Design the left one, facing forward, of the two lengthwise members of a platform frame. Positions are along the member from its middle (front negative), and up from its underside.

- The deck lies on top, 70 mm up, and is 1,218 mm long. Half of a 4,415 N payload comes on this member, between axles at ±345.
- Two pivot bulkheads, 20 mm thick, butt against the inner side at -531 and -252. Each has M6 threads 10 and 57 up, and 6 mm dowels 23 and 44 up. They must stay in line.
- End bars: M6 threads at ±578, 57 up; dowels at ±566 and ±596, 60 up.
- Two deck bearers bolt to the inner side with M6, at -3, 23, 317 and 343, 53 up.
- A riser tube below has M8 threads at 176, 278, 431 and 533, 15 mm from the inner side.
- The outer side has three spare 5 mm holes: at 5, 10 and 57 up, and at -578, 10 up.
- Dowel spacing scatters a little.
- 100 a year.

The axles are 690 mm apart. Half the payload midway between them gives 2,208 x 690 / 4 = 381 N m. A 50 x 70 x 3 mm tube in 6061-T6 sees about 29 MPa from that, before the holes are taken off. Stock tube therefore does the job: sawn to 1,220 mm, milled and drilled.

Cross screws would crush a hollow section. The outer wall has 6.6 mm holes for the screws and the inner wall 12.2 mm holes, through which spacer sleeves reach the outer wall. The riser screws likewise pass a 16 mm hole in the top, so that a sleeve can stand on the bottom wall.

Each pair of dowels meets one 6.02 mm hole and one slot 7 mm long that points at it. The hole locates, the slot stops rotation, and scatter in the spacing does no harm. Holes of 9 mm in the inner wall take rivet nuts for the deck bearers.

CAD program (FreeCAD, mm):

```python
"""Rail near: x from its middle, front negative; z up from the floor, its underside at 315; y from the platform's middle, its inner side at -165."""

import FreeCAD as App
import Part
from FreeCAD import Vector

RAIL_L = 1220
RAIL_OUT = 215
DECK_Z = 389
DECK_T = 4
CLEAR = {3: 3.4, 4: 4.5, 5: 5.5, 6: 6.6, 8: 9, 10: 11}
RAIL_W, RAIL_H, RAIL_WALL, RAIL_R = 50, 70, 3, 4
RAIL_Z1 = DECK_Z - DECK_T
RAIL_Z0, RAIL_IN = RAIL_Z1 - RAIL_H, RAIL_OUT - RAIL_W
RAIL_SCREW_Z, BULKHEAD_X, CORNER_X, SPARE_X, SPARE_D = (325, 372), (-531, -252), 578, 5, 5
DECK_SCREW_X = (176, 278, 431, 533)
DECK_SCREW_Y = 180
DECK_HOLE_D = 16
RAIL_SLEEVE_HOLE = 12.2
RIVET_NUT = {6: (9, 14), 8: (11, 16)}
CHANNEL_X = (10, 330)
CHANNEL_SCREWS = [(-13, 368), (13, 368)]
BEARER_DOWELS = [(566, 375), (596, 375)]        # they hold the end bearers while the deck is off
BULKHEAD_DOWEL = (6, 16, 11)
BULKHEAD_DOWEL_Z = (338, 359)
DOWEL_SLIP = 0.02
DOWEL_SLOT_L = 7                                # in a rail, the second dowel of each pair sits in a slot that points at the first
DOWN = Vector(0, 0, -1)
INWARD = Vector(0, 1, 0)


def at(points, z=0):
    return [Vector(x, y, z) for x, y in points]


def holes(places, d, depth, direction):
    """A hole from each place."""
    return [Part.makeCylinder(d / 2, depth, place, direction) for place in places]


def near_wall(y, points):
    """Places on a wall that faces the viewer, y before the middle: x along the deck, y up."""
    return [Vector(x, -y, z) for x, z in points]


def tube(width, height, wall, corner, y, z, x0, x1):
    length = x1 - x0
    outer = Part.makeBox(length, width, height, Vector(x0, y - width / 2, z - height / 2))
    outer = outer.makeFillet(corner, [e for e in outer.Edges if abs(e.BoundBox.XLength - length) < 0.01])
    inner = Part.makeBox(length, width - 2 * wall, height - 2 * wall,
                         Vector(x0, y - width / 2 + wall, z - height / 2 + wall))
    return outer.cut(inner)


BULKHEAD_SCREWS, CORNER_SCREWS = [(x, z) for x in BULKHEAD_X for z in RAIL_SCREW_Z], [(s * CORNER_X, RAIL_SCREW_Z[1]) for s in (-1, 1)]
RAIL_SCREWS = BULKHEAD_SCREWS + CORNER_SCREWS
RAIL_SPARES = [(SPARE_X, z) for z in RAIL_SCREW_Z] + [(-CORNER_X, RAIL_SCREW_Z[0])]
RAIL_DOWELS = [(x, z) for x in BULKHEAD_X for z in BULKHEAD_DOWEL_Z] + [(s * x, z) for s in (-1, 1) for x, z in BEARER_DOWELS]
RAIL_DOWEL_HOLES, RAIL_DOWEL_SLOTS = RAIL_DOWELS[::2], RAIL_DOWELS[1::2]
RAIL_NUTS = [(middle + x, z) for middle in CHANNEL_X for x, z in CHANNEL_SCREWS]


def slot(centre, length, width, along, across):
    """Face of a slot with round ends."""
    r = width / 2
    a, b = centre - along * (length / 2 - r), centre + along * (length / 2 - r)
    side = across * r
    return Part.Face(Part.Wire([
        Part.LineSegment(a + side, b + side).toShape(),
        Part.Arc(b + side, b + along * r, b - side).toShape(),
        Part.LineSegment(b - side, a - side).toShape(),
        Part.Arc(a - side, a - along * r, a + side).toShape(),
    ]))


def dowel_slots():
    slots = []
    for first, second in zip(RAIL_DOWEL_HOLES, RAIL_DOWEL_SLOTS):
        along, across = Vector(1, 0, 0), Vector(0, 0, 1)
        if first[0] == second[0]:
            along, across = across, along
        centre = Vector(second[0], -RAIL_IN, second[1])
        face = slot(centre, DOWEL_SLOT_L, BULKHEAD_DOWEL[0] + DOWEL_SLIP, along, across)
        slots.append(face.extrude(Vector(0, -RAIL_WALL, 0)))
    return slots


rail = tube(RAIL_W, RAIL_H, RAIL_WALL, RAIL_R, -RAIL_OUT + RAIL_W / 2, RAIL_Z0 + RAIL_H / 2, -RAIL_L / 2, RAIL_L / 2)
rail = rail.cut(holes(near_wall(RAIL_OUT, RAIL_SCREWS), CLEAR[6], RAIL_WALL, INWARD))
rail = rail.cut(holes(near_wall(RAIL_IN + RAIL_WALL, RAIL_SCREWS), RAIL_SLEEVE_HOLE, RAIL_WALL, INWARD))
rail = rail.cut(holes(near_wall(RAIL_IN + RAIL_WALL, RAIL_NUTS), RIVET_NUT[6][0], RAIL_WALL, INWARD))
rail = rail.cut(holes(near_wall(RAIL_IN + RAIL_WALL, RAIL_DOWEL_HOLES), BULKHEAD_DOWEL[0] + DOWEL_SLIP, RAIL_WALL, INWARD))
rail = rail.cut(dowel_slots())
rail = rail.cut(holes(near_wall(RAIL_OUT, RAIL_SPARES), SPARE_D, RAIL_WALL, INWARD))
deck_screws = at([(x, -DECK_SCREW_Y) for x in DECK_SCREW_X], RAIL_Z1)
rail = rail.cut(holes(deck_screws, DECK_HOLE_D, RAIL_WALL, DOWN))
rail = rail.cut(holes(deck_screws, CLEAR[8], RAIL_H, DOWN))

result = rail
Part.show(result)
```
